We need the first gear of a toy rover's drive, the one on the motor. Datum: the motor's front face is z 0. Its shaft is 1 mm thick and ends at z 5.4.

The gear drives a 31-tooth plastic wheel of module 0.5, 20 degrees, with a profile shift of -0.45. That wheel lies between z 3.2 and 5.2, with 10.05 mm between axes. The motor turns at 8,000 rpm and the wheel should do about 2,320. Torque is 0.05 mN·m running and 0.11 stalled.

The motor goes in with the gear already on it, through a 6.2 mm hole. A child presses the gear on by hand, and it must stop at the right depth by itself. It runs dry and should be quiet. 50,000 a year.

8,000 to 2,320 rpm against 31 teeth means 9 teeth. So few teeth would be badly undercut, so the profile is shifted out by 0.45, matching the wheel's -0.45. The tip radius is held to 2.9 mm, which passes the 6.2 mm hole, and the root radius of 1.85 leaves well over a millimetre of plastic round the shaft.

Acetal runs quietly without grease and moulds small teeth well. The bore is a hexagon with three small ribs that leave 0.9 mm for the 1 mm shaft: enough grip for 0.11 mN·m, and an easy push.

The bore is blind and 3.2 mm deep. When the shaft meets its floor, the gear stands from z 2.2 to 6.2, a full millimetre beyond the wheel at each end. The 0.8 mm closed end also takes the mould's pin gate in its centre, clear of the teeth, so the gear fills evenly.

The part in CadQuery (millimetres):

```python
"""Pinion. Its closed end stops the motor's shaft and takes the gate.

Drawn from its open end: z 0 here is z 2.2 from the motor's front face, and z points away from the motor.
"""

import math
import cadquery as cq

LEAD_IN = 0.3
SLIP = 0.06
BITE, RIB_D = 0.1, 0.6  # a crush rib's usual bite into its peg, on each side, and its size across corners; this gear's ribs bite half as far
MODULE = 0.5
PINION_TEETH = 9
SHIFT = 0.45
BACKLASH = 0.08
PINION_TIP_R = 2.9
PINION_W = 3.2
MOTOR_SHAFT_D = 1


def polar(r, angle):
    return r * math.cos(math.radians(angle)), r * math.sin(math.radians(angle))


def crush_ribs(d, count, height, size=RIB_D, bite=BITE):
    """Their square edges stand into a peg of that diameter, and yield before the boss does."""
    return (
        cq.Workplane("XY")
        .polarArray((d + size) / 2 - bite, 90, 360, count)
        .polygon(4, size)
        .extrude(height)
    )


def socket(depth, d, lead_in=LEAD_IN, sides=8, bite=BITE):
    """A polygon whose flats guide a peg of that size, with a crush rib on every other flat. The lead-in ramps the ribs."""
    ramp = (
        cq.Workplane("XZ")
        .polyline([(0, 0), (d / 2 + lead_in, 0), (d / 2 - 2 * bite, lead_in + 2 * bite), (0, lead_in + 2 * bite)])
        .close()
        .revolve(360, (0, 0), (0, 1))
    )
    return (
        cq.Workplane("XY")
        .polygon(sides, (d + SLIP) / math.cos(math.pi / sides))
        .extrude(depth)
        .cut(crush_ribs(d, sides // 2, depth, bite=bite))
        .union(ramp)
    )


def teeth(count, shift, tip, height):
    """Involute teeth of 20 degrees, the first one on +x."""
    pressure, pitch = math.radians(20), MODULE * count / 2
    base, root = pitch * math.cos(pressure), pitch + MODULE * (shift - 1.25)
    involute = lambda r: math.tan(math.acos(min(base / r, 1))) - math.acos(min(base / r, 1))
    thick = MODULE * (math.pi / 2 + 2 * shift * math.tan(pressure)) - BACKLASH / 2
    half = lambda r: math.degrees(thick / 2 / pitch + involute(pitch) - involute(r))
    flank = (max(base, root - 0.02), pitch + MODULE * shift * 0.5, tip)
    right, left = [[polar(r, way * half(r)) for r in flank] for way in (-1, 1)]
    tooth = (
        cq.Workplane("XY")
        .lineTo(*right[0])
        .threePointArc(right[1], right[2])
        .lineTo(*left[2])
        .threePointArc(left[1], left[0])
        .close()
        .extrude(height)
    )
    gear = cq.Workplane("XY").circle(root).extrude(height)
    for i in range(count):
        gear = gear.union(tooth.rotate((0, 0, 0), (0, 0, 1), i * 360 / count))
    return gear


pinion = teeth(PINION_TEETH, SHIFT, PINION_TIP_R, PINION_W + 0.8)
pinion = pinion.cut(socket(PINION_W, MOTOR_SHAFT_D, sides=6, bite=BITE / 2))

result = pinion
```
